A long aluminium cover, fixed only at its ends, spans a moving carriage and sags towards it. Design the small piece on the carriage that carries the cover where it touches, without scratching it.

Heights are from the carriage's top face. The cover's underside is at 8.0 mm when straight, and is flat for 52 mm to each side of the centreline. Farther out it slopes down, and its two edges, 77 to 80 mm from the centreline, pass only 1.0 mm above the same face of the carriage. The carriage has an M4 thread 42 mm to each side, one for each piece. The longest cover weighs 1.6 kg. The carriage runs at up to 300 mm/s, and nobody will grease this spot. Some dust gets in. 360 pieces a year.

It has to slide dry on anodised aluminium under a few newtons, so I choose acetal. The shape is a plain button, turned from rod and parted off. 360 a year doesn't pay for a mould.

The height is 7.8 mm, which leaves 0.2 mm under a straight cover. It runs free there and touches only where the cover sags. At 16 mm diameter its edge lies 50 mm from the centreline, just inside the flat part of the cover.

An M4 button screw holds it, sunk 4.5 mm deep in an 8.2 mm counterbore. The head ends 2.3 mm below the sliding face, but the cover's edges touch first: they are 1.0 mm above the carriage, and 0.2 mm of that goes before the cover rests on the button. So the plastic can wear 0.8 mm before metal touches, and the button must be changed before it is down to 7.0 mm. 3.3 mm of acetal stays under the head. The upper rim has a 0.5 mm chamfer, so it rides over dust and doesn't dig into the cover.

CAD program (CadQuery, mm):

```python
"""Cover glide."""

import cadquery as cq

CLEAR = {3: 3.4, 4: 4.5, 5: 5.5, 6: 6.6, 8: 9}
SINK = {3: 6.5, 4: 8.2, 5: 9.5, 6: 11, 8: 14.5}
LEAD_IN = 0.5
COVER_TOP = 80
COVER_T = 3
NECK_TOP = 69
GLIDE_D = 16
GLIDE_GAP = 0.2
GLIDE_H = COVER_TOP - COVER_T - NECK_TOP - GLIDE_GAP


def sunk(work, m):
    """Clearance hole and counterbore for a cap screw."""
    return work.cboreHole(CLEAR[m], SINK[m], m + 0.5)


glide = (
    cq.Workplane("XY")
    .circle(GLIDE_D / 2)
    .extrude(GLIDE_H)
    .faces(">Z")
    .edges()
    .chamfer(LEAD_IN)
)
glide = sunk(glide.faces(">Z").workplane(origin=(0, 0, GLIDE_H)), 4)

result = glide
```
